- Carries the shoulder torque of a robot arm, 157 N m at peak, from a reducer inside the arm's hub to the fork cheek beside it. It goes in from outside, after the hub is in the fork.
- Datum: the reducer's output face, outward positive.
- Output: 76 mm across, standing 3 mm proud, twelve M4 threads 6 deep on a 57 mm circle.
- Cheek: from 7 to 17 mm, bored 85 mm, eight M5 threads on 98 mm in its outer face. An O-ring lies at the bore's mouth.
- A lip seal in the hub runs on an 85 mm track near the output face.
- Through the middle passes an input shaft at 5,600 rpm. It has a 34 mm flange up to 4 mm and screw heads on it up to 7. A 15 × 28 × 7 bearing on it starts at 10 mm and needs an outer seat.
- Belt pulley: 28 mm hub from 20 mm, teeth from 28 mm. 300 a year.

Pilot, seal track and bearing seat must share one axis, so I turn them in one chucking. 7075 is strong enough for the screw seats, and the spigot itself is the lip's track. Bare, it would be too soft for that: a lip wants about 45 HRC, and dust under it would cut a groove into the aluminium. So I give the spigot a hard-anodised layer 0.04 mm thick, polished, with all else masked. The layer adds about 0.04 to the diameter, so the spigot is turned to 84.88 and ends at 84.92.

An 84.92 mm spigot fills the cheek's bore, and a 110 mm flange, 6 thick, lies on its outer face. A 2 mm rim fits over the reducer's output and centres the part.

Torque passes by friction. At the output it is 157 / 0.0285 = 5.5 kN; twelve M4 clamping 5.6 kN each hold about 10. At the cheek, 3.2 kN meets about 6.6 from eight M5. The M4 heads are sunk 12 mm, which leaves 11 under them and 5 mm of thread for a 16 mm screw.

The core is stepped: 36 mm round the shaft's flange, then the bearing seat with 0.01 play and 0.2 end float, so the bearing slides in as the journal goes on. A 24 mm lip keeps it in.

CAD program (FreeCAD, mm):

```python
"""J2 drive journal."""

import math
import FreeCAD as App
import Part
from FreeCAD import Vector

CLEAR = {3: 3.4, 4: 4.5, 5: 5.5, 6: 6.6, 8: 9}
PLAY = 0.04
SLIP, FLOAT = 0.01, 0.2  # of each ball bearing, the ring that turns under the load is tight; the other has this play and end float
OUT_D, OUT_PCD, OUT_N, OUT_SCREW, SHAFT = 76, 57, 12, 4, 34  # of the reducer, driven through the middle of the output
OUTPUT_PILOT = 2
BEARINGS = {"6902": (15, 28, 7)}  # bore, outside diameter, width
JOURNAL_PAD = 10
OUTPUT_SUNK = 7
SPIGOT, FLANGE, PCD, SCREW = 85, 110, 98, 5  # the spigot is turned to 84.88; its hard-anodised layer, polished, brings it to the 84.92 built here
JOURNAL_FLANGE, JOURNAL_GRIP = 6, 11
STUB_BEARING = 10
LEAD_IN = 0.5


def polar(r, angle):
    return r * math.cos(math.radians(angle)), r * math.sin(math.radians(angle))


def ring(z, pcd, count, start=0):
    return [Vector(*polar(pcd / 2, start + 360 * k / count), z) for k in range(count)]


def drilled(places, d, depth):
    return [Part.makeCylinder(d / 2, depth, place, Vector(0, 0, -1)) for place in places]


def lathe_profile(outside, inside, edge=LEAD_IN):
    """The outline of a turned piece, in the XZ plane. Each side reads z, diameter, z, diameter ... z.
    Square outer corners are chamfered."""
    steps = lambda side: [Vector(side[k] / 2, 0, z) for k in range(1, len(side), 2) for z in (side[k - 1], side[k + 1])]
    sharp, points = steps(outside) + steps(inside)[::-1], []
    for before, corner, after in zip(sharp[-1:] + sharp, sharp, sharp[1:] + sharp[:1]):
        a, b = (corner - before).normalize(), (after - corner).normalize()
        broken = a.cross(b).y < 0
        points += [corner - a * edge, corner + b * edge] if broken else [corner]
    return Part.makePolygon(points + points[:1])


# From the reducer's output face outward, through the cheek.
pad = OUTPUT_SUNK + JOURNAL_PAD
_, outer, width = BEARINGS["6902"]
top, shoulder = pad + JOURNAL_FLANGE, STUB_BEARING + width + FLOAT

profile = lathe_profile(
    [-OUTPUT_PILOT, SPIGOT - 2 * PLAY, pad, FLANGE, top],
    [-OUTPUT_PILOT, OUT_D, 0, SHAFT + 2, STUB_BEARING, outer + SLIP, shoulder, outer - 4, shoulder + 2, outer + 3, top])
piece = Part.Face(profile).revolve(Vector(0, 0, 0), Vector(0, 0, 1), 360)

# heads of the output screws
piece = piece.cut(drilled(ring(top, OUT_PCD, OUT_N), 8, top - JOURNAL_GRIP))
# output screws
piece = piece.cut(drilled(ring(JOURNAL_GRIP, OUT_PCD, OUT_N), CLEAR[OUT_SCREW], JOURNAL_GRIP + 0.5))
# screws into the cheek
piece = piece.cut(drilled(ring(top, PCD, 8, 22.5), CLEAR[SCREW], JOURNAL_FLANGE + 1))

result = piece
Part.show(result)
```
